Forty times a year, two 1 mm body shells have to be tied together at a drone's open stern, round its cruise motor. Taking the motor's axis as datum, the shells' outsides there are 43 mm above and 30 mm below it, with flanks about 31 mm to each side. The motor's 46 mm can spins through this plane. Its 48 mm drive flange sits farther aft and is already in place when this piece goes on from behind. The motor hangs on another frame, so only air loads and handling act here. Cooling air should be able to leave round the can.

Only the shells' shape has to be held, so 3 mm plywood is enough, laser-cut to the outline inside both shells with 0.1 mm for glue. That gap holds only at the aft face. The shells widen forward and the cut edge is square, so at the front face the gap has opened to about 0.5 mm above, 2 mm below and 3 mm at the flanks. Thickened epoxy, laid inside the shells' rim before the former goes in, has to fill this wedge.

The hole decides the rest. The former is slid on from behind over the 48 mm flange, so the hole must be larger than that. At 50 mm it passes the flange with 1 mm to spare all round and leaves 2 mm round the spinning can, through which warm air escapes.

It can't grow much. The lower shell comes close to the axis, and only about 3.7 mm of plywood is left under the hole. That thin bridge is acceptable because, with the wedge filled, it is bonded to the shell along its whole edge and carries none of the motor's thrust.

The model, in CadQuery:

```python
"""Stern former, drawn flat: z is the motor's axis, pointing forward from the aft face, and y is up. The body's shape is worked out with x forward, y left and z up."""

import math
import cadquery as cq

SIDES = (1, -1)  # left, right; or upper, lower
BOND = 0.1  # glue line
ROOT_Y, ROOT_LE, ROOT_TE = 180, 364, -84  # y, and x of the leading and trailing edge
TIP_Y, TIP_LE, TIP_TE = 940, -188, -380
EDGE = 0.85
FOIL = {1: (2.3, 4.4, 6.0, 6.8, 6.6, 5.2, 2.7), -1: (1.9, 3.2, 3.9, 4.3, 4.3, 3.7, 2.3)}
PLY = 3
ROW_STEP, SHELL = 30, 1
BODY_ROWS = {1: [(0, 613, -135, 35, 65, 87, 100, 98, 85, 66, 44),
                 (30, 603, -135, 32, 60, 81, 93, 91, 78, 59, 38),
                 (60, 571, -135, 30, 56, 75, 85, 81, 68, 49, 29),
                 (90, 523, -130, 28, 52, 69, 75, 69, 56, 39, 20),
                 (120, 465, -120, 24, 44, 58, 63, 57, 44, 29, 12),
                 (150, 408, -105, 17, 32, 43, 47, 43, 33, 20, 5)],
             -1: [(0, 613, -135, 25, 45, 57, 65, 79, 99, 104, 76),
                  (30, 603, -135, 23, 41, 53, 61, 74, 95, 101, 72),
                  (60, 571, -135, 21, 36, 47, 54, 64, 82, 89, 56),
                  (90, 523, -130, 17, 30, 39, 44, 49, 56, 54, 25),
                  (120, 465, -120, 14, 24, 30, 33, 35, 35, 28, 9),
                  (150, 408, -105, 11, 18, 23, 25, 25, 23, 16, 3)]}
DECK, BELLY, STERN_X = 58, 78, -120
FLATS = {1: (DECK, 3, 43), -1: (BELLY, -46, 30)}  # height of the flat, x where it starts to fall aft, height at the stern
SCOOP = [(-131, 20), (-113, 39), (-91, 65), (-70, 90), (-58, 120), (-65, 150), (-82, 180), (-91, 195)]  # the trailing edge beside the stern, clear of the pusher
DRAFT = 3
STERN_HOLE = 50


def tan(degrees):
    return math.tan(math.radians(degrees))


def curve(values):
    """The natural cubic spline through evenly spaced values, as a function of their index."""
    n = len(values) - 1
    bend = [0.0] * (n + 1)
    for _ in range(20):
        for i in range(1, n):
            bend[i] = (6 * (values[i - 1] - 2 * values[i] + values[i + 1]) - bend[i - 1] - bend[i + 1]) / 4

    def at(s):
        i = min(max(math.floor(s), 0), n - 1)
        b, a = s - i, i + 1 - s
        return a * values[i] + b * values[i + 1] + ((a ** 3 - a) * bend[i] + (b ** 3 - b) * bend[i + 1]) / 6
    return at


def wing_row(y, side):
    out = (y - ROOT_Y) / (TIP_Y - ROOT_Y)
    le, te = ROOT_LE + out * (TIP_LE - ROOT_LE), ROOT_TE + out * (TIP_TE - ROOT_TE)
    return le, te, *(EDGE + h * (le - te) / 100 for h in FOIL[side]), EDGE


def body_columns(side):
    half = [row[1:] for row in BODY_ROWS[side]] + [wing_row(ROOT_Y, side)]
    return [curve(column) for column in zip(*half[:0:-1], *half)]


BODY_COLUMNS = {side: body_columns(side) for side in SIDES}


def body_row(y, side):
    return tuple(column((y + ROOT_Y) / ROW_STEP) for column in BODY_COLUMNS[side])


def profile(y, side):
    le, te, *heights = body_row(y, side)
    height = curve([0, *heights])
    return lambda t: cq.Vector(le - (le - te) * t * t, y, height(8 * t))


def normal(y, side, t):
    across = profile(y + 0.1, side)(t) - profile(y - 0.1, side)(t)
    along = profile(y, side)
    return across.cross(along(t + 1e-4) - along(t - 1e-4)).normalized()


def spot(y, side, t, wall=0):
    """The point at t * t of the chord, on the surface or that far inside it."""
    n = normal(y, side, t)
    p = profile(y, side)(t) - cq.Vector(n.x, 0, n.z) * (wall / (n.x ** 2 + n.z ** 2))
    return cq.Vector(p.x + (wall if t == 1 else 0), y, side * p.z if t else 0)


def closed(points, *corners):
    ends = [points[-1], *corners, points[0]]
    spline = cq.Edge.makeSpline(points, parameters=list(range(len(points))))
    return cq.Wire.assembleEdges([spline, *(cq.Edge.makeLine(a, b) for a, b in zip(ends, ends[1:]))])


def half_section(y, side, wall):
    """One side's outline, carried on past the chord plane."""
    points = [spot(y, side, k / 16, wall) for k in range(17)]
    return closed(points, cq.Vector(points[-1].x - 1, y, -side * 10), cq.Vector(points[0].x + 1, y, -side * 10))


def body_half(side, wall=0):
    sections = [half_section(y, side, wall) for y in range(-ROOT_Y - 10, ROOT_Y + 11, 10)]
    hull = cq.Workplane(obj=cq.Solid.makeLoft(sections))
    flat, knee, stern = FLATS[side]
    slope = (flat - stern) / (knee - STERN_X)
    knee += wall * (math.hypot(1, slope) - 1) / slope
    crest = [(knee - 200, flat - wall - 200 * slope), (knee, flat - wall), (700, flat - wall), (700, 200), (knee - 200, 200)]
    hull = hull.cut(cq.Workplane("XZ").polyline([(x, side * z) for x, z in crest]).close().extrude(250, both=True))
    for hand in SIDES:
        levels = []
        for z in (-15, 115):
            edge = cq.Edge.makeSpline([cq.Vector(x, hand * y, side * z) for x, y in SCOOP])
            points = [edge.positionAt(k / 20) + edge.tangentAt(k / 20).cross(cq.Vector(0, 0, hand)) * (wall + z * tan(DRAFT))
                      for k in range(21)]
            levels.append(closed(points, *(cq.Vector(-200, p.y, p.z) for p in (points[-1], points[0]))))
        hull = hull.cut(cq.Workplane(obj=cq.Solid.makeLoft(levels, True)))
    return hull


def former_half(side, wall):
    """The body's inside at the stern, above or below the chord plane, laid flat and extruded."""
    room = (
        cq.Workplane("XY")
        .box(PLY, 200, 100, centered=(False, True, False))
        .translate((STERN_X, 0, 0 if side > 0 else -100))
    )
    face = body_half(side, wall).intersect(room).faces("<X").val()
    flat = cq.Plane.named("YZ", (STERN_X, 0, 0)).toLocalCoords(face)
    return cq.Workplane(obj=cq.Solid.extrudeLinear(flat, cq.Vector(0, 0, PLY)))


wall = SHELL + BOND
former = (
    former_half(1, wall)
    .union(former_half(-1, wall))
    .cut(cq.Workplane("XY").circle(STERN_HOLE / 2).extrude(PLY))
)

result = former
```
